Wire, water, gas and welding current leave a welding head's feeder box through its floor.

Coordinates: y = 0 is the box's back, y = 212 its front; x = 70 is the closed side, x = -95 the door side.

- The case is 2 mm sheet, welded to the floor on three sides. Its outer bends have 5 mm radius.
- The door's flange wraps under the floor as far as x = -73. Its M4 screws are at (-81, 30) and (-81, 182).
- The wire comes down at (-30, 67). Its 5 mm conduit and an 11 mm cable leave together through a grommet for a 32 mm hole.
- Three M12 hose couplers, with 20 mm collars and 18 mm nuts.
- One M20 current socket, 31 mm across outside.
- Inside, a fuse holder, 76 × 16 mm, with M4 screws 64 mm apart.
- The torch's top stands close below, within x -65 to 0 and y 12 to 52.
- 20 a year.

One flat plate can hold every outlet, so I laser-cut it from 4 mm S235, holes included, and then tap the four M4 threads. At 4 mm it takes M4 threads directly, for the door and the fuse holder, and it stays flat when welded to thin sheet. Two corners have 5 mm radius to follow the case's bends.

The wire's place fixes the 32 mm hole. The rest is arranged round it and the torch.

The couplers stand in a row at x = -62, at y 70, 98 and 126. Their collars clear the door's flange by 1 mm, and the first keeps 8 mm forward of the torch's top. A 28 mm pitch leaves 7 mm between the nuts for a thin spanner, and the door side gives the hand its way in.

The current socket sits in front of them at (-52, 165), in a 20.5 mm hole. The fuse holder lies beside it, centred at (20, 165), so their lead is short. Powder coat finishes the welded box.

CAD program (build123d, mm):

```python
"""Feeder floor."""

from types import SimpleNamespace as Sizes
from build123d import *

def corners(a, b, x=0, y=0):
    return [(x + i * a, y + j * b) for i in (-1, 1) for j in (-1, 1)]


SLIDE_RAIL = Sizes(w=15, h=15, m=4, sink=(7.5, 5.3), pitch=60, n=11, block=(61, 34), top=28, holes=corners(13, 13), pad=(25, 15), pads=1, shoulder=0)
GROMMET_HOLE = 32
SOCKET_HOLE = 20.5
FUSE_SCREWS = [(-32, 0), (32, 0)]
HEAD_DEEP = 110
BED_Y = 65
SADDLE_Y = BED_Y + SLIDE_RAIL.pad[1] + SLIDE_RAIL.top
SADDLE = (200, 15)
SADDLE_FACE = SADDLE_Y + SADDLE[1]
BOX_X = (-95, 70)
BOX_DEEP = 212
BOX_T = 2
BOX_END_T = 4
SPOOL = (300, 100)
SPOOL_SET = 30
FEEDER_AT = (HEAD_DEEP + SPOOL_SET + SPOOL[1] / 2 - SADDLE_FACE, 235)
WIRE_X = -30
COUPLERS, BOX_SOCKET_AT, BOX_FUSE_AT = [(-62, y) for y in (70, 98, 126)], (-52, 165), (20, 165)
FEEDER_DOOR_SCREWS = (30, 182)
CUT = Mode.SUBTRACT
DOWN = (Align.CENTER, Align.CENTER, Align.MAX)
FACING = {"+Z": Rot(0, 0, 0), "-Z": Rot(180, 0, 0), "+X": Rot(0, 90, 0), "-X": Rot(0, -90, 0), "+Y": Rot(-90, 0, 0), "-Y": Rot(90, 0, 0)}


def on(way, level, points=((0, 0),)):
    """Seats on the face that looks that way at that level; points give the other two coordinates."""
    k = "XYZ".index(way[1])
    return [Pos(*p[:k], level, *p[k:]) * FACING[way] for p in points]


def within(frames, seats):
    return [f * s for f in (frames if isinstance(frames, list) else [frames]) for s in seats]


def block(x0, x1, y0, y1, z0, z1, mode=Mode.ADD):
    with Locations(((x0 + x1) / 2, (y0 + y1) / 2, (z0 + z1) / 2)):
        Box(abs(x1 - x0), abs(y1 - y0), abs(z1 - z0), mode=mode)


def drill(seats, d, depth):
    with Locations(*seats):
        Cylinder(d / 2, depth, align=DOWN, mode=CUT)


BOX_DOOR_X = BOX_X[0] + 14
couplers = COUPLERS

with BuildPart() as p:
    block(BOX_X[0] + 4, BOX_X[1], 0, BOX_DEEP, 0, BOX_END_T)
    fillet(p.edges().filter_by(Axis.Z).group_by(Axis.X)[-1], 2.5 * BOX_T)
    drill(on("+Z", BOX_END_T, [(WIRE_X, FEEDER_AT[0])]), GROMMET_HOLE if couplers else 12.5, BOX_END_T)
    drill(on("+Z", BOX_END_T, [(BOX_DOOR_X, y) for y in FEEDER_DOOR_SCREWS]), 4, BOX_END_T)
    if couplers:
        drill(on("+Z", BOX_END_T, couplers), 12.5, BOX_END_T)
        drill(on("+Z", BOX_END_T, [BOX_SOCKET_AT]), SOCKET_HOLE, BOX_END_T)
        drill(within(Pos(*BOX_FUSE_AT), on("+Z", BOX_END_T, FUSE_SCREWS)), 4, BOX_END_T)

result = p.part
```
